The robot's eyes are round stickers, 10.5 mm across, and each needs something to sit on that stands out from the face. That's this piece: two per robot, 100,000 a year.

It plugs into the middle of a 20 mm ABS cube's side. The socket is 8.0 mm across and 5.3 deep, narrowing slightly inward, with a mouth 8.6 across and 0.5 deep. It should hold by itself, yet a child must be able to get it off again without tools, though there's little to grip once it is home. The only loads are that push and pull. Indoor toy, handled every day.

A press fit that survives many builds sets the peg. In ABS, 1% of strain is what the joint bears for good, so the peg slides at 7.9 and grips by three ribs at 8.08. It is 5 long and stops 0.3 short of the socket's floor.

The head is 11.8 across and 3.2 high. After a 0.4 rounding of its top edge, 11.0 of flat remains for the 10.5 sticker. It covers the socket's mouth and stays well inside the cube's face.

To get it off, the head stands on a round neck 9 across. That leaves a ledge all round under the rim, 1.4 deep and 1.7 above the cube, enough for a fingernail.

A 5.4 bore runs up through the peg to a top 1.5 thick, so the head doesn't sink over the bore. The neck is round for the same reason. With only a notch on two sides, the head would be solid between them, 3.2 wide and 3.2 high, and would sink there, mostly under the sticker. The neck's wall is 1.8, and it still covers the socket's 8.6 mouth. Where that wall meets the top, a circle of 2.1 fits into the plastic, so a faint ring may still sink there; the sticker covers it. It is moulded in two plates, parted under the rim.

The model, in CadQuery:

```python
"""Button pin."""

from math import radians, tan
import cadquery as cq

HOLE = 8
MOUTH_DEPTH = 0.8
GRIP = 0.08  # interference of a push fit, the 1% of strain that ABS bears for good
PEG, PEG_LENGTH, PEG_BORE = 7.9, 5, 5.4
PEG_RIBS, PEG_RIB = 3, 2  # a peg grips by these alone, and goes in and out by hand
LEAD = 0.3  # lead-in chamfer
DRAFT = 0.5
SLOPE = tan(radians(DRAFT))
FIT_SLOPE = tan(radians(0.75))
CUBE = 20
BUTTON, BUTTON_RIM, BUTTON_HEIGHT, BUTTON_NECK = 11.8, 1.5, 3.2, 9


def turned(points):
    """A solid of revolution about Z from (radius, z) corners."""
    return cq.Workplane("XZ").polyline(points).close().revolve(360, (0, 0), (0, 1))


def tapered(diameter, depth):
    """Radius of a hole, or of the peg that fits it, at a depth from the face; both taper by the draft."""
    return diameter / 2 - FIT_SLOPE * (depth - MOUTH_DEPTH)


def peg_blank(diameter, start, length):
    """A plain peg along +Z from start to its led-in tip."""
    return turned([(0, start), (tapered(diameter, start), start), (tapered(diameter, length - LEAD), length - LEAD),
                   (tapered(diameter, length) - LEAD, length), (0, length)])


def solid_peg(start=0.0, length=PEG_LENGTH, rib_width=PEG_RIB):
    """A peg that slides in its hole, with the ribs that grip."""
    return (
        cq.Workplane("XY")
        .polarArray(0, 0, 360, PEG_RIBS)
        .box(HOLE, rib_width, 2 * CUBE, centered=(False, True, True))
        .intersect(peg_blank(HOLE + GRIP, start, length))
        .union(peg_blank(PEG, start, length))
    )


def peg():
    """The system's hollow peg along +Z."""
    bore = cq.Solid.makeCone(PEG_BORE / 2, PEG_BORE / 2 + SLOPE * PEG_LENGTH, PEG_LENGTH)
    return solid_peg().cut(cq.Workplane(obj=bore))


under = BUTTON_HEIGHT - BUTTON_RIM
# its round neck leaves a ledge under the rim, to lever it off by
button = (
    turned([(0, under), (PEG_BORE / 2 - SLOPE * under, under), (PEG_BORE / 2, 0), (BUTTON_NECK / 2, 0),
            (BUTTON_NECK / 2 + SLOPE * under, under), (BUTTON / 2, under), (BUTTON / 2, BUTTON_HEIGHT), (0, BUTTON_HEIGHT)])
    .faces(">Z").edges().fillet(0.4)
    .union(peg().rotate((0, 0, 0), (0, 1, 0), 180), clean=False)
)

result = button
```
